Once a scan is done, the operator locks the carriage on its guide rod by hand, with gloves on. The lock has to resist 60 N along the rod. It works through an M8 thread in the carriage, square to the rod.

From the rod's axis: the rod's surface is at 6 mm, the thread runs from 7.5 to 19.5 mm, and the carriage's face is at 19.5 mm. Nothing may reach beyond 41 mm. At the end of travel a fixed upright strip stands 19 mm to one side of the thread's axis.

The rod is hardened and chromed, and the carriage runs on it, so it must not be marked. Expect about 0.6 N m from the fingers. People will also push the carriage along by this part, with up to 200 N sideways at its outer end. Dust, rain, vibration. Five a year.

Brass is softer than the chromed rod, so the point wears and the rod doesn't. The screw is turned in one piece from bar, with a knurled head.

0.6 N m on M8 presses with about 375 N. With friction of 0.12 at the point and at the bearings opposite, that holds roughly 90 N.

The point, 5.5 mm across and 2.5 mm long, is thinner than the thread's core, so a flattened tip can still be screwed out. About 11 mm of thread sits in the carriage. The knob is 20 mm across and 10 mm long. It ends 33 mm from the rod's axis and stops 9 mm short of the strip.

Short matters here: 200 N on the knob's end acts 12.5 mm from the 6.2 mm neck, which gives 107 MPa. That is about a third of what this brass stands.

The part in build123d (millimetres):

```python
"""Parking screw. Short and thick: a hand that pushes the carriage by it with 200 N bends its neck to 107 MPa at most.

z runs outward from the tip of the point; with the screw tight, the rod's axis is at z = -6.
"""

from build123d import *

KNOB_THREAD, KNOB_THREAD_L, KNOB_RELIEF = 8, 12, (6.2, 2.5)  # relief: diameter, width
KNOB_D, KNOB_T, KNOB_CHAMFER = 20, 10, 0.8
TIP_D, TIP_L = 5.5, 2.5  # the knob's dog point
KNOB_L = TIP_L + KNOB_THREAD_L + KNOB_RELIEF[1] + KNOB_T


def section(*points, plane=Plane.XZ):
    """A closed outline of straight lines; on XZ it is half of a turned piece, as radius and height."""
    with BuildSketch(plane) as outline:
        with BuildLine():
            Polyline(*points, close=True)
        make_face()
    return outline.sketch


head, neck, r, shank_r, point = KNOB_L - KNOB_T, KNOB_RELIEF[0] / 2, KNOB_D / 2, KNOB_THREAD / 2, TIP_D / 2
lead, shank_end = (shank_r - point) / 2, TIP_L + KNOB_THREAD_L
with BuildPart() as screw:  # M8, in brass to spare the rod; the head is knurled, and drawn smooth
    revolve(section((0, 0), (point, 0), (point, TIP_L - lead), (shank_r, TIP_L + lead), (shank_r, shank_end), (neck, shank_end), (neck, head),
                    (r - KNOB_CHAMFER, head), (r, head + KNOB_CHAMFER), (r, KNOB_L - KNOB_CHAMFER), (r - KNOB_CHAMFER, KNOB_L), (0, KNOB_L)), Axis.Z)

result = screw.part
```
